An upright boiler pipe, wrapped in wool to a square of 400 mm, needs a weatherproof cover outdoors. It runs between two level drums whose axes it crosses, 8,150 mm apart; the jackets it meets have radii of 590.8 mm about the lower axis and 990.8 mm about the upper. In service the pipe is at about 260 °C, and its growth lifts the upper drum by about 25 mm. This part covers two neighbouring faces of the square, and an identical one, welded to it where their edges meet, covers the other two. Pipe and drums are already in place when it is fitted. The boiler's wall stands 377 mm from the pipe's axis. Wind must not make the faces drum or flap, and the cover carries no other load. With two pipes to a boiler, 48 are wanted each year.

The cover has to close round a pipe that is already welded in, so it is an angle that goes on from the side. I make it from 1 mm aluminium 3003, which is light, forms easily and needs no paint.

A flat face 400 mm wide and over 6 m long would drum in that thickness. Each face therefore gets five cross-broken diamonds, 1,200 mm high, with creases that stand up to 22 mm proud. Alone, these would leave the top 600 mm of each face flat, and that length could still drum, so a sixth diamond, 500 mm high, fills it.

Both faces are struck together between vee blocks. With the fold pointing down the stroke, each face lies at 45° and its relief releases. Two short pairs of blocks, one for the five tall diamonds and one for the top one, work along the sheet a diamond at a time, which suits 48 a year better than a full-length die.

One leg is a sheet thickness longer than the other, so that two pieces close the square. The longer leg's ends are trimmed to the drum jackets with 0.2 mm of clearance.

The outer piece slides on along the drums. The wall leaves no room for that on its own side, so the inner piece comes in across the drums, its shorter leg first. If that leg were trimmed to the jackets too, its corners would foul them by 35 mm at the foot and 20 mm at the top. Both its ends are therefore cut straight across, 5 mm clear of the lower jacket's highest line and the upper jacket's lowest.

The casing alone isn't weatherproof. Its upper joint opens by about 20 mm when the boiler is hot, and at the straight cuts the gap to the jackets reaches 40 mm at the foot and 25 mm at the top. I therefore ask the designer of the drum jackets for an aluminium collar in two halves at each end. The upper collar, 406 mm square inside, is fixed and sealed to the drum's jacket and laps 50 mm down over the casing from the straight cuts, free to slide; about 30 mm of that lap is left when the boiler is hot. The lower one laps 40 mm up over the casing from the straight cuts, and is fixed to the casing and sealed to both casing and jacket, since rain running down the faces would otherwise get in behind its upper edge. The diamonds stop short of both laps. Neither collar is drawn yet, and until both are fitted the cover isn't weatherproof.

The part in CadQuery (millimetres):

```python
"""Downcomer casing. Two cross-broken faces of the square casing, formed as an angle whose fold points toward -X."""

import cadquery as cq

SKIRT_Z = 650
WATER_Z = 1250
STEAM_Z = 9400
CENTRES = STEAM_Z - WATER_Z
STEAM_OUTER, STEAM_LAGGED = 870, 990
WATER_OUTER, WATER_LAGGED = 495, 590
WELD_GAP = 0.1
COURSE = 1200
SHEET_T = 1
JACKET_T = 0.8
CREASE_W, CREASE_TOP, CREASE_H, CROWNING, CELL_MARGIN = 76, 6, 22, 14, (30, 42)
DOWNCOMER_LAGGED = 400
DOWNCOMER_CELLS, DOWNCOMER_CORNER = 5, 5  # tall diamonds along its casing; outer radius of the fold
TOP_CELL = 500  # height of the diamond above them
PASSING_GAP = 5  # from the shorter leg's straight ends to the jackets


def cross_break(width, height):
    """The relief of one cell: a shallow crown with a crease along each diagonal."""
    inner = (width - 2 * CELL_MARGIN[0], height - 2 * CELL_MARGIN[1])

    def crease(side):
        plane = cq.Plane((0, 0, 0), (-side * height, width, 0), (width, side * height, 0))
        return (
            cq.Workplane(plane)
            .polyline([(-CREASE_W / 2, 0), (CREASE_W / 2, 0), (CREASE_TOP / 2, CREASE_H), (-CREASE_TOP / 2, CREASE_H)])
            .close()
            .extrude(height, both=True)
        )

    boundary = cq.Workplane("XY").rect(*inner).extrude(CREASE_H + 5, taper=55)
    crown = cq.Workplane("XZ").wedge(
        inner[0], CROWNING, inner[1],
        inner[0] / 2, inner[1] / 2, inner[0] / 2, inner[1] / 2,
        centered=(True, False, True),
    )
    return crease(-1).union(crease(1)).intersect(boundary).union(crown)


def downcomer_relief(distance):
    """The diamonds on the front and the left face, based at that distance from the axis."""
    first = SKIRT_Z + COURSE - WATER_Z
    cells = [(first + k * COURSE, COURSE) for k in range(DOWNCOMER_CELLS)]
    cells.append((first + DOWNCOMER_CELLS * COURSE, TOP_CELL))
    return [
        cross_break(DOWNCOMER_LAGGED, height)
        .rotate((0, 0, 0), (1, 0, 0), 90)
        .translate((0, -distance, start + height / 2))
        .rotate((0, 0, 0), (0, 0, 1), turn)
        for turn in (0, -90)
        for start, height in cells
    ]


half = DOWNCOMER_LAGGED / 2
outer = half + SHEET_T
foot, top = WATER_OUTER, CENTRES - STEAM_OUTER
inner_radius = DOWNCOMER_CORNER - SHEET_T

# Folded sheet
casing = (
    cq.Workplane("XY", origin=(0, 0, foot))
    .moveTo(-outer, half)
    .lineTo(-outer, -outer + DOWNCOMER_CORNER)
    .tangentArcPoint((DOWNCOMER_CORNER, -DOWNCOMER_CORNER))
    .lineTo(outer, -outer)
    .lineTo(outer, -half)
    .lineTo(-half + inner_radius, -half)
    .tangentArcPoint((-inner_radius, inner_radius))
    .lineTo(-half, half)
    .close()
    .extrude(top - foot)
)

# Diamonds, raised outside and hollow inside
for diamond in downcomer_relief(outer):
    casing = casing.union(diamond)
for diamond in downcomer_relief(half):
    casing = casing.cut(diamond)

# Ends trimmed to the drums' jackets
for z, lagged in ((0, WATER_LAGGED), (CENTRES, STEAM_LAGGED)):
    jacket = cq.Workplane("YZ", origin=(0, 0, z)).cylinder(
        2 * DOWNCOMER_LAGGED, lagged + JACKET_T + 2 * WELD_GAP
    )
    casing = casing.cut(jacket, clean=False)

# The shorter leg's ends cut straight, so that it passes the jackets as it comes in across the drums
for end, edge in (
    (foot, WATER_LAGGED + JACKET_T + PASSING_GAP),
    (top, CENTRES - STEAM_LAGGED - JACKET_T - PASSING_GAP),
):
    waste = (
        cq.Workplane("XY", origin=(-DOWNCOMER_LAGGED, DOWNCOMER_CORNER - half, end))
        .rect(DOWNCOMER_LAGGED, DOWNCOMER_LAGGED, centered=False)
        .extrude(edge - end)
    )
    casing = casing.cut(waste, clean=False)

result = casing.rotate((0, 0, 0), (0, 0, 1), -45)
```
